The robot's forearm roll is driven by a small servo beside a hollow reducer. I need the gear on the reducer's input. One per arm, 300 a year.

The pinion has module 1.5, 22 teeth, 20° pressure angle and an 18 mm face, and runs 60 mm from the reducer's axis. Your gear sits on the input hub: a Ø54 spigot, 3 mm high, with six M4 threads on Ø66. A Ø48 cable tube passes through the middle. From the hub's face to the motor flange there is 19 mm, and nothing may rub there.

Peak torque on the gear is 25 N m at up to 1,170 rpm, reversing all day, in grease, from 0 to 45 °C.

Centres of 60 mm with a 22-tooth pinion call for 58 teeth. At peak the tooth load is 25 N m / 43.5 mm = 575 N, which bends a 15 mm wide tooth with only about 60 MPa. Wear over years of reversing decides the material: 16MnCr5, turned from tube, hobbed and case hardened. The bore is ground last, so that it runs true after hardening.

The 15 mm width leaves 4 mm to the motor flange. An M4 cap head is 4 mm high and would rub there, so the six heads are sunk 5 mm. Their Ø8 pockets still leave more than 4 mm of steel under the tooth roots. The Ø54 bore centres on the hub and clears the cable tube by 3 mm. Teeth are thinned by 0.1 mm for backlash.

The model, in build123d:

```python
"""J4 centre gear."""

import math
from collections import namedtuple
from build123d import *

CLEARANCE = {3: 3.4, 4: 4.5, 5: 5.5, 6: 6.6, 8: 9, 10: 11, 12: 13.5, 16: 17.5}
COUNTERBORE = {4: 8, 5: 10, 6: 11, 8: 15, 10: 18, 12: 20, 16: 26}
Bolts = namedtuple("Bolts", "m pcd count start", defaults=[0])
Gear = namedtuple("Gear", "module teeth width")
J4_GEAR = Gear(1.5, 58, 15)
BACKLASH = 0.1
J4_GEAR_BORE = 54
J4_GEAR_BOLTS = Bolts(4, 66, 6)
J4_GEAR_SUNK = 5


def up(z, x=0, y=0):
    return Plane((x, y, z), (1, 0, 0), (0, 0, 1))


def down(z, x=0, y=0):
    return Plane((x, y, z), (1, 0, 0), (0, 0, -1))


def polar(r, angle, centre=(0, 0)):
    return centre[0] + r * math.cos(math.radians(angle)), centre[1] + r * math.sin(math.radians(angle))


def ring(bolts):
    return [polar(bolts.pcd / 2, bolts.start + 360 * k / bolts.count) for k in range(bolts.count)]


def seats(plane, points=((0, 0),)):
    return [plane.location * Pos(x, y) for x, y in points]


def outline(points, radius=0):
    with BuildSketch() as sketch:
        turn = sum(a[0] * b[1] - a[1] * b[0] for a, b in zip(points, [*points[1:], points[0]]))
        Polygon(*(points if turn > 0 else points[::-1]), align=None)
        if radius:
            fillet(sketch.vertices(), radius)
    return sketch.face()


def prism(plane, face, height, draft=0):
    """The face raised from the plane (sunk, if the height is negative), leaning in by the draft."""
    face = face if face.normal_at().Z * height > 0 else -face
    way = plane.z_dir * height
    return Solid.extrude_taper(plane * face, way, draft) if draft else Solid.extrude(plane * face, way)


def turned(plane, profile):
    """A profile of (radius, height) revolved about the plane's normal."""
    return plane * Solid.revolve(Plane.XZ * outline(profile), 360, Axis.Z)


def cut(*solids):
    add(list(solids), mode=Mode.SUBTRACT)


def sink(plane, points, profile):
    tool = turned(Plane.XY, profile)
    cut(*[place * tool for place in seats(plane, points)])


def bore(plane, d, depth, points=((0, 0),), lead=0, above=0):
    """A flat-bottomed hole, which also clears what stands above the plane."""
    mouth = [(d / 2, -lead), (d / 2 + lead, 0)] if lead else [(d / 2, 0)]
    sink(plane, points, [(0, -depth), (d / 2, -depth), *mouth, *([(d / 2 + lead, above)] if above else []), (0, above)])


def half_tooth(module, pitch_r, r):
    """Half the angle that a 20 degree involute tooth fills at that radius."""
    involute, base = lambda a: math.tan(a) - a, pitch_r * math.cos(math.radians(20))
    return math.degrees((math.pi * module / 2 - BACKLASH) / (2 * pitch_r) + involute(math.radians(20)) - involute(math.acos(min(base / r, 1))))


def gear_outline(gear):
    pitch = gear.module * gear.teeth / 2
    root, tip = pitch - 1.25 * gear.module, pitch + gear.module
    foot = max(root, pitch * math.cos(math.radians(20)))
    at = lambda r, k, side: polar(r, 360 * k / gear.teeth + side * half_tooth(gear.module, pitch, r))
    edges = []
    for k in range(gear.teeth):
        for side in (-1, 1):
            edges.append(Edge.make_three_point_arc(at(foot, k, side), at(pitch, k, side), at(tip, k, side)))
            if foot > root:
                edges.append(Edge.make_line(at(root, k, side), at(foot, k, side)))
        edges += [Edge.make_line(at(tip, k, -1), at(tip, k, 1)), Edge.make_line(at(root, k, 1), at(root, k + 1, -1))]
    return Face(Wire(edges))


gear = J4_GEAR
d = J4_GEAR_BORE
bolts = J4_GEAR_BOLTS
sunk = J4_GEAR_SUNK

with BuildPart() as part:
    add(prism(Plane.XY, gear_outline(gear), gear.width))
    bore(down(0), d, gear.width, lead=0.5)
    bore(up(gear.width), CLEARANCE[bolts.m], gear.width, ring(bolts))
    if sunk:
        bore(up(gear.width), COUNTERBORE[bolts.m], sunk, ring(bolts))

result = part.part
```
